Design the cover that closes the middle of a rover's wheel. It keeps sand and weed off the axle nut and jams against that nut as a second lock.

Take the lock nut's outer face as datum, outward positive. An M8 stainless stud runs on to +17.2 mm. The nut is 13 mm across flats and sits in a round recess 22 mm wide in the plastic wheel. The recess opens at +17.2 mm in a flat boss 46 mm across. The cap must press on the nut and never on the wheel. It may stand 15 mm proud of the boss.

It turns with the wheel at 25 rpm, in salt water and sand. The nut carries the wheel's side loads. The cap sees only hand tightening and knocks. We need 120 a year.

Acetal doesn't corrode against the stainless stud, hardly swells in water and cuts a clean thread. The cap is a plain turned piece, drilled and tapped from one end.

A pilot 21.8 mm across fills the 22 mm recess with 0.1 mm a side. It is 18 mm long and the recess is 17.2 mm deep over the nut. So at nominal sizes the pilot lands on the nut while the head stays 0.8 mm off the wheel. It needs that much: a standard nut may be 0.3 mm low and the washer under it 0.2 mm thin, which leaves 0.3 mm under the head. A 17.5 mm pilot would then stop 0.2 mm short of the nut, and the cap would press on the wheel.

The M8 thread is 19.5 mm deep for 17.2 mm of stud, so the stud can't bottom before the cap jams. The hole is blind, with about 4 mm of plastic left over the drill's tip, and no water path runs through the cap.

The head is 38 mm across, which covers the recess and gives fingers a grip. It is 10 mm thick, with a 4 mm radius on its outer edge so that it doesn't snag.

CAD program (build123d, mm):

```python
"""Hub cap. z points outward from the underside of the head; the lock nut's outer face, the brief's datum, lies at z = -18."""

from typing import NamedTuple
from build123d import *

COARSE = {2.5: 0.45, 3: 0.5, 4: 0.7, 5: 0.8, 6: 1, 8: 1.25}
WASHERS = {3: (7, 3.2, 0.5), 4: (9, 4.3, 0.8), 5: (10, 5.3, 1), 6: (12, 6.4, 1.6), 8: (16, 8.4, 1.6)}  # ISO 7089: outside, bore, thickness
LOCK_NUTS = {4: (7, 3.2, 5), 6: (10, 5.2, 7), 8: (13, 6.8, 9.2)}  # across flats, hexagon, height
HUB_D, HUB_H, HUB_PILOT_D, HUB_PILOT_H, HUB_THREAD, HUB_THREAD_L = 38, 10, 22, 18, 8, 28
HUB_NUT_H = WASHERS[HUB_THREAD][2] + LOCK_NUTS[HUB_THREAD][2]
Z = Vector(0, 0, 1)


class Drilled(NamedTuple):
    """A drilled hole. kind: plain, tap or ream. A blind one has its full size to depth, and the drill goes on beyond."""

    at: tuple
    along: Vector
    d: float
    depth: float
    kind: str = "plain"
    blind: bool = False
    sink: float = 0
    fine: float = 0

    @property
    def pitch(self):
        return self.fine or COARSE[self.d]

    @property
    def drill_d(self):
        if self.kind == "tap":
            step = 0.25 if self.d > 13 else 0.05
            return round(round((self.d - self.pitch) / step) * step, 2)
        return self.d - (0.25 if self.d > 13 else 0.2) if self.kind == "ream" else self.d

    @property
    def drill_depth(self):
        return self.depth + (2 * self.pitch if self.kind == "tap" else 1 if self.kind == "ream" else 0)


def drill(holes):
    """Cuts the holes from the part being built."""
    cutters = []
    for hole in holes:
        mouth = Plane(hole.at, z_dir=hole.along)
        cutters.append(Solid.make_cylinder(hole.d / 2, hole.depth, mouth))
        if hole.sink:
            cutters.append(Solid.make_cone(hole.sink / 2, hole.d / 2, (hole.sink - hole.d) / 2, mouth))
        if hole.blind:
            cutters.append(Solid.make_cylinder(hole.drill_d / 2, hole.drill_depth, mouth))
            cutters.append(Solid.make_cone(hole.drill_d / 2, 0, 0.3 * hole.drill_d, mouth.offset(hole.drill_depth)))
    add(cutters, mode=Mode.SUBTRACT)


def outline(*corners):
    """A closed sketch through (u, v) corners. A third number rounds that corner, or chamfers it if it is negative."""
    with BuildSketch() as sketch:
        with BuildLine():
            Polyline(*[c[:2] for c in corners], close=True)
        make_face()
        for u, v, size in (c for c in corners if len(c) > 2):
            corner = sketch.vertices().sort_by_distance((u, v, 0))[0]
            fillet(corner, size) if size > 0 else chamfer(corner, -size)
    return sketch.sketch


def section(*rows):
    """Half the section of a turned piece, through (diameter, z) rows, for revolving about z."""
    return Plane.XZ * outline(*[(d / 2, *rest) for d, *rest in rows])


HUB_HOLE = Drilled((0, 0, -HUB_PILOT_H), Z, HUB_THREAD, HUB_THREAD_L - HUB_NUT_H + 2.3, "tap", blind=True)

with BuildPart() as part:
    pilot = HUB_PILOT_D - 0.2
    revolve(section((0, -HUB_PILOT_H), (pilot, -HUB_PILOT_H, -1), (pilot, 0), (HUB_D, 0), (HUB_D, HUB_H, 4), (0, HUB_H)), Axis.Z)
    drill([HUB_HOLE])

result = part.part
```
